Body of a two-jaw electric gripper. Front face z = 0; the jaws slide along x.

- Two guide rails, 86 mm long, at y = ±24, each with six M2 screws at 15 mm pitch.
- Racks cross the face within y = ±15.2, undersides at z = 0.
- Gear motor on the z axis, 78 long: gear 36 mm across, motor 45, brake 32. Pilot 20 mm, four M3 threads on a 30 mm circle. Its shaft stands 15 mm out of its face and must end near z = 7. A 17.6 mm pinion is already on it.
- Behind: an adapter, 62 mm bore, with four radial M3 screws at 45 degrees and every 90, and a notch for a 3 mm pin at 0 degrees, all 4.3 mm inside its mouth.
- Flat covers close both x ends, on M2.5 screws at y = ±29, z = -5.5 and -79.
- 140 N on each finger, 70 mm ahead of the face.
- 40 a year.

The motor comes with its pinion on and is wider than the pinion, so it enters from behind. The rear spigot has a 49 mm bore for the 45 mm motor, and the front's 20 mm pilot hole lets the 17.6 mm pinion through.

I mill the body from a 6061-T6 block: rails need flat, true seats, and so plain a block doesn't pay for a pattern at 40 a year. It is 86 mm long in x, like the rails. The front wall is 8 mm, which puts the shaft's end at z = 7. Counterbores 3.5 mm deep leave 4.5 mm under the motor screws, and their heads end 0.5 mm below the racks. A channel 1 mm deep keeps the racks off the face.

One pocket, 60 x 71.5 mm, runs right through between the covers. Its 10 mm corner radii suit a stout cutter and leave metal for the rear cover threads. The spigot's 6.5 mm wall takes the radial M3 threads.

The model, in build123d:

```python
"""Gripper body."""

from dataclasses import dataclass
from build123d import *

EDGE = 0.4  # chamfer on the spigot's end and the rear edges
SPIGOT_PLAY = 0.06  # on the diameter, between the spigot and the adapter's bore
DOWEL = 3
DOWEL_PRESS = 0.02
DOWEL_PLAY = 0.02
RING_SCREW = 4.3  # radial screws, from the shoulder
SPIGOT = 8
ADAPTER_BORE = 62
BODY_W, BODY_H, BODY_L = 86, 68, 84
BODY_SPIGOT_R = ADAPTER_BORE / 2 - SPIGOT_PLAY / 2
BODY_WALL, BODY_FACE, BODY_BACK, BODY_CORNER, BODY_MOUTH = 4, 8, 4.5, 10, 49
CHANNEL_W, CHANNEL_DEPTH = 33, 1  # under the racks
BODY_CHAMFER, FLUTES, FLUTE_W, FLUTE_DEPTH = 2, (-20, -44), 8, 1.5
COVER_SCREWS = [(y, z) for y in (-29, 29) for z in (-5.5, -79)]
GEARMOTOR_PCD = 30
GEARMOTOR_PILOT = 20
RAIL_Y = 24
RAIL_PITCH = 15
PITCHES = {2: 0.4, 2.5: 0.45, 3: 0.5, 4: 0.7, 5: 0.8, 6: 1, 8: 1.25}
CLEARANCE = {2: 2.4, 2.5: 2.9, 3: 3.4, 4: 4.5, 5: 5.5, 6: 6.6, 8: 9}
UP = (Align.CENTER, Align.CENTER, Align.MIN)
DOWN = (Align.CENTER, Align.CENTER, Align.MAX)
FLIP = Rot(180, 0, 0)


@dataclass(frozen=True)
class Holes:
    """Holes of one kind. At each place z points out of the metal."""
    places: list
    d: float
    depth: float
    tap: bool = False
    through: bool = True
    seat: tuple = ()  # counterbore: diameter, depth
    sink: float = 0  # 90 degree countersink: diameter
    fine: float = 0  # the pitch of a fine thread
    ream: bool = False

    pitch = property(lambda h: h.fine or PITCHES.get(h.d, 0))
    core = property(lambda h: h.d - h.pitch if h.tap else round(h.d - 0.2, 1) if h.ream else h.d)
    drilled = property(lambda h: h.depth if h.through else h.depth + 2 * h.pitch * h.tap + 0.6 * h.ream)


def drill(*kinds):
    """Cuts the holes into the part that is being built."""
    for h in kinds:
        mouth = [(h.sink / 2, 0.3), (h.sink / 2, 0), (h.d / 2, (h.d - h.sink) / 2)] if h.sink else [(h.seat[0] / 2, 0.3), (h.seat[0] / 2, -h.seat[1]), (h.d / 2, -h.seat[1])] if h.seat else [(h.d / 2, 0.3)]
        end = [(h.d / 2, -h.depth), (h.core / 2, -h.depth), (h.core / 2, -h.drilled), (0, -h.drilled)] if h.drilled > h.depth else [(h.d / 2, -h.depth - 0.5 * h.through), (0, -h.depth - 0.5 * h.through)]
        with Locations(*h.places):
            add(Solid.revolve(half_section((0, 0.3), *mouth, *end).face(), 360, Axis.Z), rotation=(0, 0, 50), mode=Mode.SUBTRACT)


def outline(*corners, plane=Plane.XY):
    """A polygon. A third number breaks that corner: a chamfer, or a radius if it is negative."""
    with BuildSketch(plane) as sketch:
        with BuildLine():
            Polyline(*[c[:2] for c in corners], close=True)
        make_face()
        for c in corners:
            if len(c) > 2:
                corner = sketch.vertices().sort_by_distance((*c[:2], 0))[0]
                chamfer(corner, c[2]) if c[2] > 0 else fillet(corner, -c[2])
    return sketch.sketch


def half_section(*corners):
    """Half the section of a round piece, from corners (r, z)."""
    return outline(*corners, plane=Plane.XZ)


def spaced(count, half_step=True):
    return [(k + 0.5 * half_step) * 360 / count for k in range(count)]


def on_circle(r, z, angles, way=1):
    """Places on a face that looks along +z, or along -z if way is -1."""
    return [Rot(0, 0, a) * Pos(r, 0, z) * (FLIP if way < 0 else Pos()) for a in angles]


def round_about(r, z, count):
    """Places on a barrel, looking outward."""
    return [Rot(0, 0, a) * Pos(r, 0, z) * Rot(0, 90, 0) for a in spaced(count)]


def facing(at, way, x=None):
    return Plane(origin=at, x_dir=x, z_dir=way).location


def dowel_holes(places, d, depth, tight, through=True):
    """Reamed, so that the pin is pressed in or slips in."""
    return Holes(places, d - DOWEL_PRESS if tight else d + DOWEL_PLAY, depth, through=through, ream=True)


def spigot_dowel(r, z, frame=Pos(), wall=6.2, through=True):
    """For the pin that clocks a spigot; it points along +x."""
    return dowel_holes([frame * Pos(r, 0, z) * Rot(0, 90, 0)], DOWEL, wall, True, through)


def body_outline():
    """Seen along the jaws' travel, as (y, z): two flutes run across each broad side."""
    h = BODY_H / 2
    flutes = [p for z in FLUTES for p in ((h, z + FLUTE_W), (h - FLUTE_DEPTH, z + FLUTE_W / 2, -10), (h - FLUTE_DEPTH, z - FLUTE_W / 2, -10), (h, z - FLUTE_W))]
    side = [(h, 0, BODY_CHAMFER), *flutes, (h, -BODY_L, EDGE)]
    return outline(*side, *[(-y, *rest) for y, *rest in side[::-1]], plane=Plane.YZ)


def body_pocket():
    with BuildSketch(Plane.YZ) as pocket:
        with Locations((0, (BODY_BACK - BODY_FACE - BODY_L) / 2)):
            RectangleRounded(BODY_H - 2 * BODY_WALL, BODY_L - BODY_FACE - BODY_BACK, BODY_CORNER)
    return pocket.sketch


def rail_places(z, y=0):
    return [Pos((k - 2.5) * RAIL_PITCH, y, z) for k in range(6)]


def cover_places(side, out=0):
    return [facing((side * (BODY_W / 2 + out), y, z), (side, 0, 0)) for y, z in COVER_SCREWS]


def body_holes():
    """Rails, gear motor, the two covers, and round the spigot."""
    return [Holes(rail_places(0, RAIL_Y) + rail_places(0, -RAIL_Y), 2, 4.5, tap=True, through=False),
            Holes(on_circle(GEARMOTOR_PCD / 2, 0, spaced(4)), CLEARANCE[3], BODY_FACE, seat=(6, 3.5)),
            *[Holes(cover_places(side), 2.5, 8, tap=True, through=False) for side in (-1, 1)],
            Holes(round_about(BODY_SPIGOT_R, -BODY_L - RING_SCREW, 4), 3, (ADAPTER_BORE - BODY_MOUTH) / 2, tap=True),
            spigot_dowel(BODY_SPIGOT_R, -BODY_L - RING_SCREW, wall=(ADAPTER_BORE - BODY_MOUTH) / 2)]


with BuildPart() as body:
    extrude(body_outline(), amount=BODY_W / 2, both=True)
    with Locations((0, 0, -BODY_L)):
        Cylinder(BODY_SPIGOT_R, SPIGOT, align=DOWN)
    chamfer(body.edges().group_by(Axis.Z)[0], EDGE)
    extrude(body_pocket(), amount=BODY_W / 2, both=True, mode=Mode.SUBTRACT)
    with Locations((0, 0, -BODY_L - SPIGOT)):
        Cylinder(BODY_MOUTH / 2, SPIGOT + BODY_BACK + 2, align=UP, mode=Mode.SUBTRACT)
    Cylinder(GEARMOTOR_PILOT / 2, BODY_FACE, align=DOWN, mode=Mode.SUBTRACT)
    Box(BODY_W, CHANNEL_W, CHANNEL_DEPTH, align=DOWN, mode=Mode.SUBTRACT)
    drill(*body_holes())

result = body.part
```
